The last gear of a micro servo drives the output shaft through a slip clutch: no play up to 0.118 N m, slip either way by 0.22 N m at most. Heights are from the gear's underside.

- Driving pinion: 8 teeth, module 0.365, 20°, shift 0.3, tips 3.86 mm, up to z 3.35, centres 6.1 ±0.05 mm. Ratio 25:8, tooth load up to 48 N.
- Output shaft: 6 mm flange at z 3.55. Twelve dogs under it, from 4.5 to 5.9 mm in diameter, reach down to z 3.0, with 56° flanks and 0.4 mm crest radius.
- Sensor shaft, through the middle: 2.3 mm, with a 4.4 mm cup whose rim is at z 0.6.
- Spring in the cup, 3.7 mm across: pushes the gear up at z 2.9 with 27 N, and 40 N when it sinks 0.39 mm in a slip.

The cover leaves 9.9 mm. Greased; 500,000 a year.

Gear and clutch half are moulded in one piece of PA6-GF30, stiff enough for 48 N on the teeth. There are 25 teeth, 9.75 mm over the tips, with a 3.45 mm face.

A scalloped pocket in the top holds twelve dogs that mirror the shaft's. They are 0.46 mm high on a floor at z 2.94. The crests stay 0.15 mm below the flange, and the shaft's dogs about 0.07 mm above the floor. Only the flanks touch, so there is no play. At least 0.8 mm is left between scallops and tooth roots.

The tooth force would tip a gear held at one end, so it is guided at both: a 4.45 mm bore on the cup and a 2.33 mm bore at the top. The lower bore is 1.1 mm deep, because the cup enters by 0.6 + 0.39 mm in a slip. A raised hat in the pocket roofs the spring's room and carries the upper bore. All of it opens up or down, for a straight pull.

CAD program (FreeCAD, mm):

```python
"""Final gear. Origin on its underside."""

import math
import FreeCAD as App
import Part
from FreeCAD import Vector

RUN_PLAY = 0.03
SLIP_PLAY = 0.05
GAP = 0.1
LEAD_IN = 0.3
EDGE_R = 0.1
PIN_CENTRES = 6.1
MOTOR_CENTRES = 5.7
SPRING_SEAT_Z = 21.45
CUP_D = 4.4
CUP_ROOM_H = 1.1
STAGES = [(0.2, MOTOR_CENTRES, 9, 0.55, 2.34, 47, 9.9, 0.03),
          (0.25, PIN_CENTRES, 10, 0.4, 3.16, 38, 10.05, 0.035),
          (0.265, PIN_CENTRES, 11, 0.2, 3.57, 35, 9.65, 0.035),
          (0.365, PIN_CENTRES, 8, 0.3, 3.86, 25, 9.75, 0.04)]
PRESSURE_ANGLE = 20
TIP_GAP = 0.06
FINAL_Z = 21.75
FINAL_TOP_Z = 25.2
GATES, GATE_R, GATE_D, GATE_SCAR, DIMPLE_D, DIMPLE_H = 3, 2.9, 0.5, 0.2, 1.2, 0.3  # each gate's scar lies sunk in a dimple
FINAL_GATE_R = 3.2  # clear of the cup's bore
FLANGE_D = 6.0
DOGS, POCKET_D, SCALLOP_D, SCALLOP_DEPTH = 12, 6.1, 1.6, 0.25
DOG_INNER_D, FLANK_ANGLE, CREST_R, DOG_H, CREST_Z = 4.5, 56, 0.4, 0.46, 25.15  # flank and crest at the mean radius
GUIDE_D, HAT_D, HAT_TOP_D, SPRING_ROOM_D = 2.3, 4.5, 3.9, 3.85
SPRING_L = 3.2
FINAL_FACE = FINAL_TOP_Z - FINAL_Z
DOG_R = (DOG_INNER_D + FLANGE_D) / 4
FLANK = math.radians(FLANK_ANGLE)


def polar(radius, degrees):
    return Vector(radius * math.cos(math.radians(degrees)), radius * math.sin(math.radians(degrees)), 0)


def arc(start, middle, end):
    return Part.Arc(start, middle, end).toShape()


def spline(points):
    curve = Part.BSplineCurve()
    curve.interpolate(points)
    return curve.toShape()


def involute(angle):
    return math.tan(angle) - angle


def gear_outline(teeth, module, shift, backlash, tip_d, root_r, tooth_at):
    """Involute teeth with round roots; one tooth points to the angle tooth_at."""
    alpha, step = math.radians(PRESSURE_ANGLE), 360 / teeth
    base_r, tip_r = module * teeth / 2 * math.cos(alpha), tip_d / 2
    half_tooth = (math.pi / 2 + 2 * shift * math.tan(alpha) - backlash / module / 2) / teeth
    foot_r = max(base_r, root_r + 0.2 * module)
    radii = [foot_r + (tip_r - foot_r) * (k / 4) ** 1.5 for k in range(5)]
    flank = [(r, math.degrees(half_tooth + involute(alpha) - involute(math.acos(base_r / r)))) for r in radii]
    edges = []
    for k in range(teeth):
        middle = tooth_at + k * step
        rising = [polar(r, middle - half) for r, half in flank]
        falling = [polar(r, middle + half) for r, half in reversed(flank)]
        edges += [spline(rising),
                  arc(rising[-1], polar(tip_r, middle), falling[0]),
                  spline(falling),
                  arc(falling[-1], polar(root_r, middle + step / 2), polar(foot_r, middle + step - flank[0][1]))]
    return Part.Face(Part.Wire(edges))


def wheel_outline(stage, mate_at):
    """The stage's wheel, shifted to suit the centres, with a gap toward its pinion."""
    module, centres, pinion_teeth, pinion_shift, pinion_tip_d, teeth, tip_d, backlash = STAGES[stage]
    alpha, both = math.radians(PRESSURE_ANGLE), pinion_teeth + teeth
    working = math.acos(module * both / 2 * math.cos(alpha) / centres)
    shift = (involute(working) - involute(alpha)) * both / (2 * math.tan(alpha)) - pinion_shift
    return gear_outline(teeth, module, shift, backlash, tip_d, centres - pinion_tip_d / 2 - TIP_GAP, mate_at + 180 / teeth)


def gate_dimples(radius=GATE_R):
    """What is cut from a gear's underside, so that no gate scar stands out."""
    dimple = Part.makeCone(DIMPLE_D / 2, DIMPLE_D / 2 - GAP, DIMPLE_H)
    dimple = dimple.cut(Part.makeCylinder(GATE_D / 2, GATE_SCAR, Vector(0, 0, DIMPLE_H - GATE_SCAR)))
    return [dimple.translated(polar(radius, k * 360 / GATES)) for k in range(GATES)]


def dogs(height, inner_d, outer_d):
    """A ring of clutch dogs that stand on z = 0, one on +x. They widen with the radius, so that two rings touch along a line as they ride up."""
    shoulder_y, shoulder_z = CREST_R * math.sin(FLANK), height - CREST_R * (1 - math.cos(FLANK))
    # The flanks run on below z = 0, to root the dogs in the gear
    foot_y = shoulder_y + (shoulder_z + GAP) / math.tan(FLANK)
    rising = [(-foot_y + (foot_y - shoulder_y) * k / 10, -GAP + (shoulder_z + GAP) * k / 10) for k in range(10)]
    crest = [(CREST_R * math.sin(FLANK * k / 8), height - CREST_R * (1 - math.cos(FLANK * k / 8))) for k in range(-8, 9)]
    falling = [(-y, z) for y, z in reversed(rising)]
    profile = rising + crest + falling
    sections = []
    for x in (inner_d / 2 - LEAD_IN, outer_d / 2 + LEAD_IN):
        points = [Vector(x, y * x / DOG_R, z) for y, z in profile]
        curve = Part.BSplineCurve()
        curve.interpolate(Points=points, Parameters=[float(k) for k in range(len(points))])
        sections.append(Part.Wire([curve.toShape(), Part.LineSegment(points[-1], points[0]).toShape()]))
    dog = Part.makeLoft(sections, True, True)
    return [dog.rotated(Vector(0, 0, 0), Vector(0, 0, 1), k * 360 / DOGS) for k in range(DOGS)]


floor = CREST_Z - DOG_H - FINAL_Z
gear = wheel_outline(3, 0).extrude(Vector(0, 0, FINAL_FACE))

# Scalloped pocket of the clutch, with a dog between each two scallops
pocket_r, scallop_r, step = POCKET_D / 2, SCALLOP_D / 2, 360 / DOGS
scallop_at = pocket_r - scallop_r + SCALLOP_DEPTH
half = math.degrees(math.acos((pocket_r ** 2 + scallop_at ** 2 - scallop_r ** 2) / (2 * pocket_r * scallop_at)))
edges = []
for k in range(DOGS):
    middle = (k + 0.5) * step
    edges += [arc(polar(pocket_r, middle - half), polar(scallop_at + scallop_r, middle), polar(pocket_r, middle + half)),
              arc(polar(pocket_r, middle + half), polar(pocket_r, middle + step / 2), polar(pocket_r, middle + step - half))]
pocket = Part.Face(Part.Wire(edges)).extrude(Vector(0, 0, FINAL_FACE - floor))
gear = gear.cut(pocket.translated(Vector(0, 0, floor)))

ring = [dog.translated(Vector(0, 0, floor)) for dog in dogs(DOG_H, HAT_TOP_D, POCKET_D + 4 * SCALLOP_DEPTH)]
# The hat roofs the spring's room, and slides on the sensor shaft
hat = Part.makeCone(HAT_D / 2, HAT_TOP_D / 2, FINAL_FACE - floor, Vector(0, 0, floor))
gear = gear.multiFuse([hat] + ring).removeSplitter()

room_h = SPRING_SEAT_Z + SPRING_L - FINAL_Z
room = Part.makeCylinder(SPRING_ROOM_D / 2, room_h)
room = room.makeFillet(EDGE_R, [e for e in room.Edges
                                if isinstance(e.Curve, Part.Circle) and e.CenterOfMass.z > room_h / 2])
gear = gear.cut(room)

# Bore that slides on the sensor shaft's cup; with the hat it keeps the gear upright under the tooth force
bore_r = (CUP_D + SLIP_PLAY) / 2
gear = gear.cut(Part.makeCylinder(bore_r, CUP_ROOM_H))
gear = gear.cut(Part.makeCone(bore_r, SPRING_ROOM_D / 2, LEAD_IN, Vector(0, 0, CUP_ROOM_H)))
gear = gear.cut(Part.makeCone(bore_r + EDGE_R, bore_r, EDGE_R))
gear = gear.cut(Part.makeCylinder((GUIDE_D + RUN_PLAY) / 2, FINAL_FACE))
for dimple in gate_dimples(FINAL_GATE_R):
    gear = gear.cut(dimple)

result = gear
Part.show(result)
```
